- Closes one end of a hollow vacuum gripper module at the tip of a robot arm, where every gram counts against the payload.
- Module end: 130 mm wide, 50 mm high, corners R4.
- Datum: middle of the module's lower edge. M4 threads at x = ±58, 7 and 43 mm up.
- A flat rubber gasket lies between, with the same outline and a window of 104 × 38 mm, corners R9, centred 25 mm up.
- Load: at worst a full vacuum inside, 0.1 MPa over the window.
- Cartons knock against it now and then.
- 240 a year.

The cap needs a stiff rim to squeeze the gasket evenly between four screws, but little metal over the window. So I take an 8 mm plate and hollow its inner face.

It is milled from 6061-T6 flat bar, to the module's own outline of 130 × 50 with R4 corners. The pocket is 104 × 38 with R9 corners, the same as the gasket's window, so the whole gasket is backed by full thickness.

The pocket is 5 mm deep and takes about 52 g off a 140 g plate. The 3 mm floor that remains carries the vacuum easily: 0.5 × 0.1 × 38² / 3² = 8 MPa. It also stands up to knocks from cartons.

Four plain 4.5 mm holes take the M4 screws, whose heads bear on the flat outer face.

The part in CadQuery (millimetres):

```python
"""Front cap."""

import cadquery as cq

CLEAR = {3: 3.4, 4: 4.5, 5: 5.5, 6: 6.6, 8: 9, 10: 11, 12: 13.5}
MODULE_W = 130
MODULE_H = 50
MODULE_MOUTH = (104, 38)  # the gaskets' window
END_SCREWS = [(x, z) for x in (-58, 58) for z in (7, 43)]
FRONT_CAP_T = 8


def end_cap(t):
    """Lies on z = 0; y is the module's height."""
    return (
        cq.Workplane("XY")
        .box(MODULE_W, MODULE_H, t, centered=(True, False, False))
        .edges("|Z")
        .fillet(4)
        .faces(">Z")
        .workplane(origin=(0, 0, t))
        .pushPoints(END_SCREWS)
        .hole(CLEAR[4])
    )


def make_front_cap():
    window = (
        cq.Workplane("XY", origin=(0, MODULE_H / 2, 0))
        .rect(*MODULE_MOUTH)
        .extrude(FRONT_CAP_T - 3)
        .edges("|Z")
        .fillet(9)
    )
    return end_cap(FRONT_CAP_T).cut(window)  # lightens it


result = make_front_cap()
```
